Plates in a folding dish rack stand on edge between rows of slats; lower down, the same slats form the back of a trough for cups and cutlery. Design the slat of the longest row.

1. It lies on three rails, each 20 mm wide, centred at −143.5, +20 and +190 mm from the main pivot.
2. Slats sit at 27 mm pitch and must leave at least 18 mm between them for plate rims.
3. When the rack is folded, the facing slats come to 13 mm above the rail faces.
4. With the trough open, the nearest corner of the front row's slats is at −167.9 mm, 8.2 mm above the rail faces. The slot left there must stay under 3 mm to hold cutlery, without contact.
5. A heavy bowl can put 10 N on one slat midway between rails.
6. It gets wet daily and touches the dishes.

Fourteen go into each rack, so 700,000 are needed a year.

At 700,000 a year the slat should need no machining beyond ripping, planing and sawing, so it is a straight bamboo strip with square ends and no holes.

A 7 mm square section leaves 20 mm between slats and 6 mm to the facing row when folded. The longest clear span, between the middle and top rails, is 150 mm. There 10 N gives 10 × 150 / 4 = 375 N mm, and on a 57 mm³ section 6.6 MPa, a small part of bamboo's 100 or so.

The length follows from the two ends. The top finishes level with the upper edge of the top rail, at +200 mm. The bottom runs on to −166.5 mm, which brings its corner within 1.8 mm of the front row's slats, so cutlery thicker than that can't slip through. That makes 366.5 mm.

The long edges are eased by 0.5 mm, which still leaves a 6 mm flat for glue on each rail. A fine headless pin at each crossing holds the slat while the glue sets.

CAD program (CadQuery, mm):

```python
"""Long slat, lying on the rail faces at z = 0. Its top end is at y = 0, which is +200 mm from the main pivot, and it runs down toward -y."""

import cadquery as cq

SLAT = 7                        # square
SLAT_EASE = 0.5
LEG_HALF = 200                  # the main pivot is in the middle of the legs
LOW_PIVOT = 165                 # below the main pivot
SLAT_TAIL = 1.5                 # long and cup slats run past the low pivot and close the trough for cutlery
LONG_SLAT_L = LEG_HALF + LOW_PIVOT + SLAT_TAIL
length = LONG_SLAT_L

strip = (
    cq.Workplane("XZ")
    .center(0, SLAT / 2)
    .rect(SLAT, SLAT)
    .extrude(length)
    .edges("|Y")
    .fillet(SLAT_EASE)
)

result = strip
```
